Two of these supports, one either side, carry a lidar on a short mast above a delivery robot's roof, and must stand a push of 100 N on the lidar, 510 mm above the floor. Measured from the mast's axis and the floor's top face, the roof's underside is at 413.5 mm, where M4 screws go up into the lidar at 27 mm to the side and ±27 mm fore and aft; the floor has M4 nuts at 170 mm to the side and ±22 mm fore and aft. A cable drops along the axis and needs a radius of 14 mm. A computer fills the space up to 65 mm either side of the axis and 225 mm above the floor. It is dry inside, and 2,000 are needed a year.

The computer rules out a straight post under the screws, so the leg has to slope outward. One strip of 3 mm 5052 aluminium, laser-cut and bent twice, makes top lug, leg and foot without a weld.

The leg stands at about 76° to the floor and passes the computer's upper corner with room to spare. The slope also helps the load: the lines of the two legs meet about 180 mm above the roof, not far from the lidar, so a sideways push runs mostly along them.

Fore and aft, the 70 mm width does the work. Each leg takes 50 N × 0.51 m = 25 Nm at its foot, and 3 × 70²/6 = 2,450 mm³ makes that 10 MPa. The foot screws, 44 mm apart, see 580 N, bending the foot to some 130 MPa.

The top lug starts 15 mm from the axis, which leaves the cable its way. The same part, turned round, serves the other side.

CAD program (CadQuery, mm):

```python
"""Mast upright. The origin is on the mast's axis at the roof's top face, 417 mm above the floor's top face; x points to the side and z up."""

import math
import cadquery as cq

WALL = 3.5
DECK_Z = 716
THICK = 3
FLOOR_Z = 296
FLOOR_TOP = FLOOR_Z + THICK
UPRIGHT_TOP_X, UPRIGHT_FOOT_X, UPRIGHT_W = 46, 150, 70
BOTH = (1, -1)


def tan(angle):
    return math.tan(math.radians(angle))


def setback(angle, t):
    return 2 * t * tan(angle / 2)


UPRIGHT_SCREWS = [(UPRIGHT_FOOT_X + 20, j * 22) for j in BOTH]
MAST_HOLES = [(27, j * 27) for j in BOTH]


def make_mast_upright():
    top = DECK_Z - WALL
    out, down = UPRIGHT_FOOT_X - UPRIGHT_TOP_X, top - FLOOR_TOP - THICK
    angle = math.degrees(math.atan2(down, out))
    shift = setback(angle, THICK) / 2
    foot_z = -WALL - down
    foot_end = UPRIGHT_FOOT_X + shift + 28

    # Side profile with sharp bends: along the upper face, then back along the lower one
    part = (
        cq.Workplane("XZ")
        .polyline([
            (15, -WALL),
            (UPRIGHT_TOP_X, -WALL),
            (UPRIGHT_FOOT_X, foot_z),
            (foot_end, foot_z),
            (foot_end, foot_z - THICK),
            (UPRIGHT_FOOT_X - shift, foot_z - THICK),
            (UPRIGHT_TOP_X - shift, -WALL - THICK),
            (15, -WALL - THICK),
        ])
        .close()
        .extrude(UPRIGHT_W / 2, both=True)
    )

    # Bends: THICK inside, 2 * THICK outside
    for x, z, r in [
        (UPRIGHT_TOP_X, -WALL, 2 * THICK),
        (UPRIGHT_TOP_X - shift, -WALL - THICK, THICK),
        (UPRIGHT_FOOT_X, foot_z, THICK),
        (UPRIGHT_FOOT_X - shift, foot_z - THICK, 2 * THICK),
    ]:
        part = part.edges(cq.selectors.NearestToPointSelector((x, 0, z))).fillet(r)

    # Corners of the two ends
    part = part.edges("|Z").fillet(3)

    # Screw holes in the foot and under the mast
    return (
        part
        .copyWorkplane(cq.Workplane("XY", origin=(0, 0, foot_z)))
        .pushPoints(UPRIGHT_SCREWS)
        .hole(4.5, 9)
        .copyWorkplane(cq.Workplane("XY", origin=(0, 0, -WALL)))
        .pushPoints(MAST_HOLES)
        .hole(4.5, 9)
    )


result = make_mast_upright()
```
